Drive trays stack in a server, and each has to touch the one above electrically, about every 8 mm. Please design that contact.

It sits on a steel flange 0.6 thick. Datum, mm: x and y from the middle of the contact area, z from the flange's outer face. The flange is free from x -45 to 45. Divide that into 11 places at 8.2 pitch. At the first, third and so on, the flange's front edge is at y -6.5 and a slot opens behind y 6.5. At the places between, the flange runs on past both. After fitting, a bezel closes the front at y -7.05.

The upper tray's underside is at z 1.3 and slides along y, both ways. The left end is exposed, with 2 mm free beyond it, and mustn't catch. Our press tools cut and bend but can't draw. We make 300,000 a year.

The contact must flex by more than a millimetre each time and recover, so it is hard 301 spring steel, only 0.08 thick, formed in a multi-slide press.

It is an arch 2.86 high, pressed down by 1.56 under the next tray. Ramps of 27 degrees at front and rear let that tray slide on from either side. Slits 0.8 wide part it into 11 segments, joined by short webs.

Six segments hook round the flange; the five between stand on it as feet. The front hooks have short legs of 0.8, which the bezel shuts in. The rear legs are 2.2 long and slide as the arch spreads. Pressed quite flat, its underside would be 1.24 mm longer than its base, so they cannot slip off.

Two flaps, bent down by 55 degrees, close the left end without drawing. The stress is estimated at 750 MPa against a yield of about 1,000, still to be tested.

The model, in FreeCAD:

```python
"""Top shield."""

from math import cos, radians, sin

import FreeCAD as App
import Part
from FreeCAD import Vector

SHEET = 0.6
FOIL_R, RAMP = 0.32, 27
FRONT_LEG = 0.8  # the bezel shuts the short front hooks in; the long rear ones slide as the arch spreads
FLAP_ANGLE, FLAP_R, FLAP_START = 55, 0.5, 1  # two bent flaps close an arch's end in place of a drawn cap
TOP = dict(foil=0.08, count=11, pitch=8.2, slit=0.8, span=6.5, crest=5, cut=5, flap=1.5, ends=(-1,), rear=0, leg=2.2)
FRONT_NOTCH = 1
REAR_NOTCH = 0.3

ORIGIN = Vector(0, 0, 0)
X, Y, Z = Vector(1, 0, 0), Vector(0, 1, 0), Vector(0, 0, 1)


def segments(shield, centre=0):
    """The middles of a shield's segments; along each edge, hooks and feet take turns, and the front begins with a hook."""
    return [centre + (i - (shield["count"] - 1) / 2) * shield["pitch"] for i in range(shield["count"])]


HOOK_Z = FOIL_R - SHEET  # centre of a hook whose leg bears under the flange


def ramp_length(shield):
    return (shield["span"] + (FOIL_R - shield["crest"]) * sin(radians(RAMP))) / cos(radians(RAMP))


def legs(shield):
    """The front and rear leg of each segment; a foot has none."""
    return [(FRONT_LEG * (i % 2 == 0), shield["leg"] * (i % 2 == shield["rear"])) for i in range(shield["count"])]


def arch(shield, front, rear):
    """The section of one segment, across x."""
    s, c = sin(radians(RAMP)), cos(radians(RAMP))
    span = shield["span"]
    crest_z = HOOK_Z + (FOIL_R - shield["crest"]) * c + ramp_length(shield) * s  # centre of the crest's arc
    path = []  # each point, after the middle of the arc that leads to it, if any
    # along the underside to the rear, then back over the outside
    for gap, way, leg, far_leg in ((0, -1, front, rear), (shield["foil"], 1, rear, front)):
        hook, crest = FOIL_R + gap, shield["crest"] + gap
        foot_y, foot_z = way * (span + hook * s), HOOK_Z + hook * c
        bend_y, bend_z = way * (span + hook * cos(radians(RAMP / 2))), HOOK_Z - hook * sin(radians(RAMP / 2))
        top_y, top_z = way * crest * s, crest_z + crest * c
        leg_z = HOOK_Z - hook

        if leg:
            path += [
                (None, Vector(0, way * (span - leg), leg_z)),
                (None, Vector(0, way * span, leg_z)),
                (Vector(0, bend_y, bend_z), Vector(0, foot_y, foot_z)),
            ]
        else:
            path.append((None, Vector(0, foot_y, foot_z)))
        path += [
            (None, Vector(0, top_y, top_z)),
            (Vector(0, 0, crest_z + crest), Vector(0, -top_y, top_z)),
            (None, Vector(0, -foot_y, foot_z)),
        ]
        if far_leg:
            path += [
                (Vector(0, -bend_y, bend_z), Vector(0, -way * span, leg_z)),
                (None, Vector(0, -way * (span - far_leg), leg_z)),
            ]

    edges = []
    for (_, a), (middle, b) in zip(path, path[1:] + path[:1]):
        curve = Part.Arc(a, middle, b) if middle else Part.LineSegment(a, b)
        edges.append(curve.toShape())
    return Part.Face(Part.Wire(edges))


def flap_outline(shield):
    """A lead-in flap, as (up the ramp, out from its bend)."""
    top = ramp_length(shield)
    return [(FLAP_START, 0), (FLAP_START, 0.2), (top - 0.3, shield["flap"]), (top, shield["flap"]), (top, 0)]


def flap(shield):
    """Bent down from a ramp's end, which lies at x = 0."""
    top, foil = ramp_length(shield), shield["foil"]
    axis = Vector(0, 0, -FLAP_R)
    root = [Vector(0, FLAP_START, 0), Vector(0, top, 0), Vector(0, top, foil), Vector(0, FLAP_START, foil)]
    bend = Part.Face(Part.makePolygon(root + root[:1])).revolve(axis, Y, FLAP_ANGLE)
    outline = [Vector(out, up, 0) for up, out in flap_outline(shield)]
    plate = Part.Face(Part.makePolygon(outline + outline[:1])).extrude(Z * foil).rotated(axis, Y, FLAP_ANGLE)
    return bend.fuse(plate)


def slot(x, y, length, width):
    """A round-ended cutter along y, centred on (x, y)."""
    r, h = width / 2, (length - width) / 2
    a, b = Vector(x + r, y - h, -5), Vector(x + r, y + h, -5)
    c, d = Vector(x - r, y + h, -5), Vector(x - r, y - h, -5)
    curves = [
        Part.LineSegment(a, b),
        Part.Arc(b, Vector(x, y + h + r, -5), c),
        Part.LineSegment(c, d),
        Part.Arc(d, Vector(x, y - h - r, -5), a),
    ]
    return Part.Face(Part.Wire([curve.toShape() for curve in curves])).extrude(Z * 10)


shield = TOP

pitch, slit, middles = shield["pitch"], shield["slit"], segments(shield)
half, edge = middles[-1] + (pitch - slit) / 2, shield["span"]

arches = []
for x, hooks in zip(middles, legs(shield)):
    start, end = max(x - pitch / 2, -half), min(x + pitch / 2, half)
    arches.append(arch(shield, *hooks).extrude(X * (end - start)).translated(X * start))
strip = arches[0].multiFuse(arches[1:])

for y, length in ((0, shield["cut"]), (-edge - 1, 2 + 2 * FRONT_NOTCH), (edge + 1, 2 + 2 * REAR_NOTCH)):
    strip = strip.cut([slot(x - pitch / 2, y, length, slit) for x in middles[1:]])

# the notches go on between the legs
strip = strip.cut(
    [
        Part.makeBox(slit, 2 * edge + 2, 1, Vector(x - pitch / 2 - slit / 2, -edge - 1, HOOK_Z - 1))
        for x in middles[1:]
    ]
)

foot_y, foot_z = edge + FOIL_R * sin(radians(RAMP)), HOOK_Z + FOIL_R * cos(radians(RAMP))
for way in (-1, 1):
    for end in shield["ends"]:
        one = flap(shield)
        if end < 0:
            one = one.mirror(ORIGIN, X)
        if way > 0:
            one = one.mirror(ORIGIN, Y)
        one = one.rotated(ORIGIN, X, -way * RAMP).translated(Vector(end * half, way * foot_y, foot_z))
        strip = strip.fuse(one)

result = strip.removeSplitter()
Part.show(result)
```
